Two 15 mm bearings of a drone motor sit in one column with their inner rings 14.5 mm apart, and this part keeps that distance while a screw clamps the rings together with about 6 kN. The inner rings are 20.4 mm across, the outer ones start at 21 mm and stand still, and the column's bore between the bearings is 28 mm. During assembly it lies loose between the bearings until a 14.99 mm shaft with a 0.8 mm lead-in comes down from above, and it must not have slipped aside by then; 1,500 a year, in damp air.

It is a sleeve 14.5 mm long, turned off stainless 303 bar, which machines well and doesn't rust. The outside is 19.5 mm, so it touches only the inner rings. The bore is 15.1 mm, free on the shaft. After the edge breaks, the end faces keep 72 mm², so 6 kN presses them with about 83 MPa.

A plain sleeve could slide 4 mm sideways in the column, and the shaft would land on its face. A collar 27.4 mm across and 2 mm thick at mid-length limits that to 0.3 mm, which the shaft's lead-in and the 0.6 mm chamfers in the bore take up. The collar turns with the shaft without touching the column. Both ends are alike, so it can't go in upside down.

The part in FreeCAD (millimetres):

```python
"""Bearing spacer."""

import FreeCAD as App
import Part
from FreeCAD import Vector

BEARING_W = 9
LOWER_BEARING_Z, UPPER_BEARING_Z = 73, 96.5
SPACER_D, SPACER_BORE, SPACER_LEAD, SPACER_COLLAR = 19.5, 15.1, 0.6, (27.4, 2)  # the collar keeps it centred in the column until the shaft comes
SPACER_L = UPPER_BEARING_Z - LOWER_BEARING_Z - BEARING_W


def turned(*points):
    """A solid of revolution about z through (radius, height) points."""
    corners = [Vector(r, 0, z) for r, z in points]
    profile = Part.Face(Part.makePolygon(corners + corners[:1]))
    return profile.revolve(Vector(0, 0, 0), Vector(0, 0, 1), 360)


bore, lead, outside, collar = SPACER_BORE / 2, SPACER_LEAD, SPACER_D / 2, SPACER_COLLAR[0] / 2
half = ((bore, lead), (bore + lead, 0), (outside - 0.3, 0), (outside, 0.3), *((r, (SPACER_L - SPACER_COLLAR[1]) / 2) for r in (outside, collar)))

result = turned(*half, *((r, SPACER_L - z) for r, z in reversed(half)))
Part.show(result)
```
